- Purpose: let an M8 bolt clamp through a hollow steel tube without squashing it.
- Host: square tube, 30 mm outside, 2 mm wall. The bolt crosses it at right angles through two opposite faces.
- The piece is welded into the host at both faces and ground flush. The holes in the host are cut to suit it, and countersunk 1.2 mm deep at 90° on the outside, so that weld is left in the countersink after grinding.
- The bolt's head is 13 mm across flats and bears on the outer face, directly or through a bolted part.
- Tightening torque 15 N m, which gives a clamp force of about 9.4 kN.
- The host's flat face is 24 mm wide between its corner radii.
- The assembly is coated after welding and used outdoors.
- 120 pieces a year.

The clamp force should run straight from one face to the other, so the piece is a plain length of round tube, 30 mm long like the host is deep.

A 9 mm bore passes the M8 bolt. With a 2 mm wall the outside comes to 13 mm, the same as the bolt head's flats. The ring's area is 69 mm², and 9.4 kN gives 136 MPa. S235 holds that with margin, and it welds to the host without trouble. Where the head bears directly on the tube, its round bearing face is only about 11.6 mm across and presses on 42 mm² of the ring. That gives 223 MPa at the very end, still under S235's yield of 235 MPa but with little to spare, so the bolt must not be tightened beyond 15 N m. The matching hole also leaves metal on both sides of the host's 24 mm flat.

Sawing is the only operation. The ends need no turning, since the weld is ground flush with the faces afterwards.

The part in build123d (millimetres):

```python
"""Crush tube."""

from build123d import *

BOX = 30
BOX_WALL = 2
CRUSH_D = 13
SUB = Mode.SUBTRACT
LOW = (Align.CENTER, Align.CENTER, Align.MIN)


def peg(d, z0, z1, at=((0, 0),), plane=Plane.XY, mode=Mode.ADD):
    """Round bosses or holes on the part being built, from z0 to z1 of the plane."""
    with Locations(*[plane.location * Pos(x, y, min(z0, z1)) for x, y in at]):
        Cylinder(d / 2, abs(z1 - z0), align=LOW, mode=mode)


def hole(d, z0, z1, at=((0, 0),), plane=Plane.XY):
    peg(d, z0, z1, at, plane, SUB)


d = CRUSH_D
bore = CRUSH_D - 2 * BOX_WALL
length = BOX

with BuildPart() as part:
    peg(d, 0, length)
    if bore:
        hole(bore, 0, length)

result = part.part
```
